This wheel takes the drive in the second-last stage of a servo's gear train and passes it to a pinion on its own axis.

Datum: the deck below the gears, z = 0.

- Driven by a steel pinion of 12 teeth, module 0.3, 25 degrees, profile shift +0.1, at 9.15 mm centres. Ratio about 4.08 to 1.
- Fixed to a 21-tooth pinion, module 0.3, 20 degrees, whose teeth are turned down to a stub of 6.1 mm, from z = 8.3 to 10.4.
- Torque 0.65 N m at the peak, 0.21 N m lasting, both ways.
- Another gear's shoulder lies below at z = 7.8. That gear's collar, 6.8 mm across, stands 11.25 mm from this axis. A bush face lies above at z = 10.5.
- Greased, up to 60 °C air; 20,000 a year.

The centres and the 12-tooth pinion fix 49 teeth, with a shift of -0.1. The tip circle is then 15.24 mm, which passes the neighbouring collar by 0.23 mm.

At the peak the teeth carry 0.65 N m / 7.35 mm = 88 N. With a face of 2.1 mm, the full length of the stub, I estimate 410 MPa in the tooth roots, still to be tested. Common brass would yield there. Hard-drawn phosphor bronze yields at about 480 MPa and runs well against a steel pinion, so the wheel is turned from that bar and hobbed.

A broached hole with the pinion's own tooth form, 0.04 mm under the stub, grips it and locks it against turning. No torque depends on friction alone.

A ring-shaped recess in the top face, 0.7 mm deep between 7.4 and 12.4 mm across, takes out about half a gram and leaves a 1.4 mm web.

CAD program (FreeCAD, mm):

```python
"""Third wheel. Its underside is z = 0 here, and lies 8.3 mm above the deck."""

import math
import FreeCAD as App
import Part
from FreeCAD import Vector

# module, count, shift, pressure_angle, thinning
wheel3_teeth = (0.3, 49, -0.1, 25, 0.01)
pinion3_teeth = (0.3, 21, 0, 20, 0.015)
stub_press = 0.04
stub3_d = 6.1
wheel3_t, recess3_d, hub3_d, recess3_h = 2.1, 12.4, 7.4, 0.7


def tip_d(teeth):
    module, count, shift = teeth[:3]
    return module * (count + 2 + 2 * shift)


def root_d(teeth):
    module, count, shift = teeth[:3]
    return module * (count - 2.5 + 2 * shift)


def gear_outline(teeth, outside=None):
    """Involute teeth with one on +X, turned down to the diameter outside if it is given."""
    module, count, shift, pressure_angle, thinning = teeth
    alpha = math.radians(pressure_angle)
    base, root, tip = module * count / 2 * math.cos(alpha), root_d(teeth) / 2, (outside or tip_d(teeth)) / 2
    foot = max(base, root)
    half = (math.pi / 2 + 2 * shift * math.tan(alpha) - thinning / module) / count + math.tan(alpha) - alpha
    pitch = 2 * math.pi / count

    def polar(r, turn):
        return Vector(r * math.cos(turn), r * math.sin(turn), 0)

    def flank(r, side, tooth):
        roll = math.acos(base / max(r, foot))
        return polar(r, tooth * pitch + side * (half - math.tan(roll) + roll))

    edges = []

    def line(a, b):
        edges.append(Part.LineSegment(a, b).toShape())

    def arc(a, b, c):
        edges.append(Part.Arc(a, b, c).toShape())

    middle = 0.6 * foot + 0.4 * tip
    for i in range(count):
        if foot > root:
            line(flank(root, -1, i), flank(foot, -1, i))
        arc(flank(foot, -1, i), flank(middle, -1, i), flank(tip, -1, i))
        arc(flank(tip, -1, i), polar(tip, i * pitch), flank(tip, 1, i))
        arc(flank(tip, 1, i), flank(middle, 1, i), flank(foot, 1, i))
        if foot > root:
            line(flank(foot, 1, i), flank(root, 1, i))
        arc(flank(root, 1, i), polar(root, (i + 0.5) * pitch), flank(root, -1, i + 1))
    return Part.Face(Part.Wire(edges))


def stub_hole(teeth, stub_d):
    """The broached hole that grips a pinion's stub."""
    return gear_outline(teeth, stub_d - stub_press)


wheel = gear_outline(wheel3_teeth).extrude(Vector(0, 0, wheel3_t))
recess_floor = Vector(0, 0, wheel3_t - recess3_h)
recess = Part.makeCylinder(recess3_d / 2, recess3_h, recess_floor)
recess = recess.cut(Part.makeCylinder(hub3_d / 2, recess3_h, recess_floor))
wheel = wheel.cut(recess)
wheel = wheel.cut(stub_hole(pinion3_teeth, stub3_d).extrude(Vector(0, 0, wheel3_t)))

result = wheel
Part.show(result)
```
